First reduction after the motor in a switch-pressing finger: one compound gear, turning freely on a fixed steel pin of 1.0 mm. Datum: the case's thrust face, 3 mm across, measured along the pin in mm.

The motor's pinion has 8 teeth, module 0.3, shift +0.5. It lies 6.71 away and spans -0.15 to 2.05. The next wheel has 39 teeth, module 0.3, shift -0.5. It lies 7.16 away and spans 1.5 to 2.5. Both centre distances are 0.04 under nominal; pressure angle 20 degrees. Another gear on the same pin begins at 2.8. The chamber has a radius of 6.1.

It turns at about 3,000 rpm. At motor stall it carries 5 N mm, which is 1 N at the motor and 4 N at the next wheel. Greased, -10 to 45 °C, some 8 hours of running in all. We need 200,000 a year.

The centre distances settle the teeth: 37 on the wheel and 9 on the pinion, both at module 0.3. The loads are small. 4 N on a tooth 1.0 mm wide, with a form factor of 0.4, gives about 30 MPa, so acetal will do, and injection moulding makes wheel and pinion in one shot.

The wheel is 1.1 mm wide and the whole gear 2.6 mm long, which leaves 0.1 mm at each end and 0.3 between this wheel and the next. The bore is 1.04 mm, for a free fit on the pin, and is chamfered at the pinion's end. The pinion has a shift of +0.5 and rounded roots, with 0.6 mm of wall left over the bore.

Three gates spaced evenly round the wheel fill it evenly, which keeps it round. They lie in dimples 0.3 mm deep at a radius of 3.1 mm, outside the thrust face, so that their stubs don't rub there.

The part in CadQuery (millimetres):

```python
"""First gear. z = 0 is the wheel's outer face, 0.1 mm from the case's thrust face; the pinion lies below it, so distances from the thrust face run down."""

from math import acos, cos, pi, radians, sin, tan
import cadquery as cq

LEAD_IN = 0.3
ARM_W = 7.2
MODULE = 0.3
PRESSURE_ANGLE = 20
DEDENDUM, ROOT_R, BACKLASH = 1.25, 0.35, 0.2  # in modules
PINION_FORM = (0.5, 0.9, 0)
WHEEL_FORM = (-0.5, 1, BACKLASH)
FIRST_TEETH = (37, 9)
FIRST_B = 1.1
SECOND_B = 1
THIRD_B = 1
OUTPUT_B = 2.4
WHEEL_GAP, END_PLAY, TOOTH_LEAD = 0.3, 0.1, 0.2
GATES = 3
GATE_R = 3.1
DIMPLE_D = 1.4
DIMPLE_DEPTH = 0.3
IDLER_PIN_D = 1
BORE_PLAY = 0.04
SIDE_PLAY = 0.15
THRUST_H = 0.15
SPLIT = ARM_W / 2 + SIDE_PLAY
OUTPUT_FACE = SPLIT + END_PLAY + THRUST_H + OUTPUT_B  # each wheel's face toward the thrust face, measured from the arm's middle
THIRD_FACE = OUTPUT_FACE + WHEEL_GAP + THIRD_B
SECOND_FACE = THIRD_FACE + WHEEL_GAP + SECOND_B
FIRST_FACE = SECOND_FACE + WHEEL_GAP + FIRST_B


def tip_radius(teeth, form=WHEEL_FORM, module=MODULE):
    return module * (teeth / 2 + form[0] + form[1])


def root_radius(teeth, form=WHEEL_FORM, module=MODULE):
    return module * (teeth / 2 + form[0] - DEDENDUM)


def gear_outline(teeth, form, module=MODULE, z=0):
    """Involute spur gear with rounded roots at height z, one tooth on +x."""
    shift, _, thinning = form
    angle, blend = radians(PRESSURE_ANGLE), ROOT_R * module
    base, root, tip = module * teeth / 2 * cos(angle), root_radius(teeth, form, module), tip_radius(teeth, form, module)
    foot = (pi / 2 + 2 * shift * tan(angle) - thinning) / teeth + tan(angle) - angle
    radii = [base + (tip - base) * share for share in (0, 0.15, 0.5, 1)]
    flank = [(r, foot - tan(acos(base / r)) + acos(base / r)) for r in radii]
    toe = foot + blend / (root + blend)

    def point(r, turn):
        return cq.Vector(r * cos(turn), r * sin(turn), z)

    edges = []
    for k in range(teeth):
        middle, following = 2 * pi * k / teeth, 2 * pi * (k + 1) / teeth
        for side in (-1, 1):
            start, end = point(base, middle + side * foot), point(root + blend, middle + side * foot)
            edges += [
                cq.Edge.makeSpline([point(r, middle + side * half) for r, half in flank]),
                cq.Edge.makeLine(start, end),
                cq.Edge.makeTangentArc(end, end - start, point(root, middle + side * toe)),
            ]
        edges += [
            cq.Edge.makeThreePointArc(*[point(tip, middle + side * flank[-1][1]) for side in (-1, 0, 1)]),
            cq.Edge.makeThreePointArc(point(root, middle + toe), point(root, (middle + following) / 2), point(root, following - toe)),
        ]
    return cq.Workplane("XY", origin=(0, 0, z)).newObject([cq.Wire.assembleEdges(edges)]).toPending()


def lead_in(d, z, size=LEAD_IN):
    """The chamfer at the mouth of a bore of d, which runs up from height z."""
    return cq.Workplane(obj=cq.Solid.makeCone(d / 2 + size, d / 2 - size / 2, 1.5 * size, cq.Vector(0, 0, z)))


def tooth_lead(tip, z, size=TOOTH_LEAD):
    """The ring that chamfers the lower ends of teeth, at height z."""
    return (
        cq.Workplane("XZ")
        .polyline([(tip - 2 * size, z - size), (tip + size, z - size), (tip + size, z + 2 * size)])
        .close()
        .revolve(360, (0, 0), (0, 1))
    )


def gate_dimples(radius):
    """The dimples under z = 0 in which a wheel's gates tear off."""
    dimple = cq.Solid.makeCone(DIMPLE_D / 2 - DIMPLE_DEPTH / 2, DIMPLE_D / 2, DIMPLE_DEPTH, cq.Vector(0, 0, -DIMPLE_DEPTH))
    return cq.Workplane("XY").polarArray(radius, 180 / GATES, 360, GATES).eachpoint(lambda place: dimple.moved(place))


teeth = FIRST_TEETH
face = FIRST_B
length = FIRST_FACE - THIRD_FACE - END_PLAY
pin = IDLER_PIN_D
pinion_module = MODULE

dimples, ends = gate_dimples(GATE_R), tooth_lead(tip_radius(teeth[1], PINION_FORM, pinion_module), -length)
wheel = gear_outline(teeth[0], WHEEL_FORM).extrude(-face)
gear = (
    gear_outline(teeth[1], PINION_FORM, pinion_module, -face)
    .extrude(face - length)
    .cut(ends)
    .union(wheel)
    .cut(dimples)
    .cut(cq.Workplane("XY").circle((pin + BORE_PLAY) / 2).extrude(-length))
    .cut(lead_in(pin + BORE_PLAY, -length))
)

result = gear
```
